A towing vehicle's steel body needs an upright cross wall between its drive bay and its battery bay, to tie the deck to the floor.

- The side walls are 444 mm apart inside. From the floor's top face to the deck's underside is 207 mm. The folds between deck and sides have an inside radius of 5 mm.
- The floor is 4 mm thick. It has two 10 mm round holes on the wall's mid-plane, 180 mm either side of the centre line, to place the wall.
- Cables pass 196 mm either side of the centre line, 158 mm above the floor. Their grommets snap into 30 mm holes in 3 mm sheet.
- A tow pin in the deck tilts it under full pull, which puts up to 120 N on this wall, up or down.
- Dry indoor use; 150 a year.

The load is small, so the grommets settle the thickness: 3 mm sheet. I cut it flat by laser from S235 and weld it in, with no bends. It is 442.4 mm wide, which leaves 0.8 mm a side to slip between the walls. The corners are cut off by 8 mm to clear the 5 mm folds.

Two tabs, 9.3 mm wide and 3.5 mm long, stand in the floor's round holes. Their diagonal is 9.8 mm, so they drop into the 10 mm holes and place the wall without a fixture. They end inside the 4 mm floor.

Two windows of 120 × 117 mm save about 0.6 kg. They leave a 50 mm post in the middle and 36 mm beside each cable hole. Even if the post alone took 120 N, that is 120 / (50 × 3) = 0.8 MPa. The windows' corners have a 25 mm radius.

The part in build123d (millimetres):

```python
"""Rear bulkhead, drawn lying flat: x = 0 is the vehicle's centre line, y = 0 the floor's top face. DECK, ROOF and the other heights below count from the ground."""

from build123d import *

WIDTH = 450
DECK = 400
WALL, EDGE_R = 3, 8  # sheet of shell and walls; outer radius of the top edge
HALF = WIDTH / 2
INSIDE = HALF - WALL
RECESS_Z = (100, 186)
HIGH_WAY, LOW_WAY = 372, 348  # heights of the cable holes in the front bulkhead and in this one
BASE_T = 10
FLOOR_T = 4
FIT = 0.8
ROOF = RECESS_Z[1]
PEG_X = 180
PEG = (9.3, 3.5)
BULKHEADS = [(445, ROOF + BASE_T, HIGH_WAY), (578, ROOF + FLOOR_T, LOW_WAY)]  # front bulkhead and this one: place along the vehicle, heights of foot and cable way
WAY_X, WAY_D = 196, 30  # cable ways through the bulkheads
SIDES = (1, -1)


def bulkhead(foot, way):
    high = DECK - WALL - foot
    with BuildPart() as plate:
        with BuildSketch() as sketch:
            Rectangle(2 * (INSIDE - FIT), high, align=(Align.CENTER, Align.MIN))
            chamfer(sketch.vertices(), EDGE_R)
            with Locations(*[(side * PEG_X, 0) for side in SIDES]):
                Rectangle(*PEG, align=(Align.CENTER, Align.MAX))
            with Locations(*[(side * WAY_X, way - foot) for side in SIDES]):
                Circle(WAY_D / 2, mode=Mode.SUBTRACT)
            with Locations(*[(side * 85, high / 2) for side in SIDES]):
                RectangleRounded(120, high - 90, 25, mode=Mode.SUBTRACT)
        extrude(amount=WALL)
    return plate.part


result = bulkhead(*BULKHEADS[1][1:])
```
